Two of these, 3,000 a year, guide a washable air filter, 156 mm wide, 261 high and 8 thick, up and down the flat back of a chiller's removable steel grille. Measured from the grille's middle and its back face, the filter's edges lie at x ±78, the grille's folded sides begin at x ±90.4, and a fixed frame stands 11.5 behind, with screw heads on it that reach to 7.9 from the grille and cover x 81 to 89 on both sides. The filter weighs 55 g, is drawn out by hand every two weeks and may go back damp.

The rail must hold a filter edge loosely in 11.5 mm of depth and keep clear of the screw heads beside it. A Z section does this: a foot on the grille, a web along the filter's edge and a lip over its back.

It is laser-cut from 1.2 mm DC01 and folded on a narrow die, because the whole section is only 10 mm high. It is spot-welded to the grille and powder-coated with it.

Under the lip there is 8.8 mm for the 8 mm filter. With the web's inner face at x 78.8, the filter has 0.8 mm on each side. The 7 mm lip still covers 5.4 mm of it when it is pushed fully across. The web then passes the screw heads with 1 mm to spare.

The 11 mm foot turns outward, away from the filter, where the welds can be reached. The rail is 240 long, has no holes and is the same from end to end, so one piece serves both sides.

The part in build123d (millimetres):

```python
"""Filter rail, as it stands on the grille's +x side.

x = 0 is the web's inner face, 78.8 from the grille's middle; y = 0 is the grille's back face; z = 0 is the middle of the rail's length.
"""

from build123d import *

T = 1.2  # sheet; inside bend radius one thickness
FILTER_T = 8
RAIL_H = 240
RAIL_LIP = 7
RAIL_FOOT = 11
FILTER_PLAY = 0.8


def outline(points):
    """A polygon; a third number rounds that corner."""
    with BuildSketch() as shape:
        with BuildLine():
            Polyline(*[p[:2] for p in points], close=True)
        make_face()
        for x, y, radius in (p for p in points if len(p) == 3):
            fillet(shape.vertices().sort_by_distance((x, y))[0], radius)
    return shape.sketch


def prism(sketch, plane, start, end, mode=Mode.ADD):
    """Extrudes a sketch of that plane from start to end along the third axis."""
    axis = Vector(*map(abs, plane.z_dir))
    extrude(Pos(axis * start) * plane.location * sketch, end - start, dir=axis, mode=mode)


def fold(points, plane, start, end, t=T, bend=1):
    """Folded sheet: the points follow one face, and the metal lies to their left. bend: the inside radius, in thicknesses."""
    inside, outside = bend * t, (bend + 1) * t
    points = [Vector(p) for p in points]
    ways = [(b - a).normalized() for a, b in zip(points, points[1:])]
    near, far = [], []
    for p, a, b in zip(points, ways[:1] + ways, ways + ways[-1:]):
        q = p + Vector(-a.Y - b.Y, a.X + b.X) * (t / (1 + a.dot(b)))
        turn = a.cross(b).Z
        near.append((p.X, p.Y, outside if turn > 0 else inside)[:3 if a is not b else 2])
        far.append((q.X, q.Y, inside if turn > 0 else outside)[:3 if a is not b else 2])
    prism(outline(near + far[::-1]), plane, start, end)


with BuildPart() as rail:
    fold([(-RAIL_LIP, FILTER_T + FILTER_PLAY), (0, FILTER_T + FILTER_PLAY), (0, 0), (RAIL_FOOT, 0)], Plane.XY, -RAIL_H / 2, RAIL_H / 2)

result = rail.part
```
